- Leads disinfectant mist up from a robot's tank to a nozzle that staff turn by hand.
- Heights count from the floor. The pipe stands on a seat at 763 mm, in a collar with a socket 32 mm deep and 75.06 mm across at its floor, and is cemented there.
- The nozzle's socket slips 34.5 mm over the top end. Its bore is 75.6 mm at 12 mm below the pipe's end, where a silicone O-ring, 73 x 1.5 mm, must seal lightly and hold the setting.
- The nozzle's outlet centre lies 55.5 mm above the pipe's end, its highest point 83.5 mm.
- Outlet centre at least 1,100 mm up; the whole robot at most 1,400 mm high.
- The fan moves no more than 65 m³/h.
- 500 a year.

The collar already asks for a 75 mm pipe, and that is a stock size in PVC, which takes cement and stands the disinfectant. So the piece is sawn from white pipe with a 2.3 mm wall, and the only other work is a groove.

The height limits allow any length from 282 to 553 mm. I take 409 mm, near the middle: the outlet's centre comes to 1,227 mm and the top to 1,255 mm. The 70.4 mm bore keeps the air below 65 / 3,600 / 0.00389 = 4.6 m/s.

For the O-ring I cut a groove 2 mm wide and 73 mm across, centred 12 mm below the top. The ring then has 1.3 mm of room for its 1.5 mm cord, a squeeze of about 12%: enough to seal and to hold the nozzle, and light enough to turn. Under the groove 1.3 mm of wall remains.

CAD program (build123d, mm):

```python
"""Mist pipe. z = 0 is its lower end, on the collar's seat 763 mm above the floor."""

from build123d import *

PIPE_D, PIPE_WALL, PIPE_L = 75, 2.3, 409
NOZZLE_RING = 73
NOZZLE_RING_DOWN = 12
RING_GROOVE = 2
ON = (Align.CENTER, Align.CENTER, Align.MIN)


def ring(outer, inner, t):
    with BuildPart() as part:
        Cylinder(outer / 2, t, align=ON)
        Cylinder(inner / 2, t, align=ON, mode=Mode.SUBTRACT)
    return part.part


with BuildPart() as part:
    add(ring(PIPE_D, PIPE_D - 2 * PIPE_WALL, PIPE_L))
    with Locations((0, 0, PIPE_L - NOZZLE_RING_DOWN - RING_GROOVE / 2)):
        add(ring(PIPE_D, NOZZLE_RING, RING_GROOVE), mode=Mode.SUBTRACT)

result = part.part
```
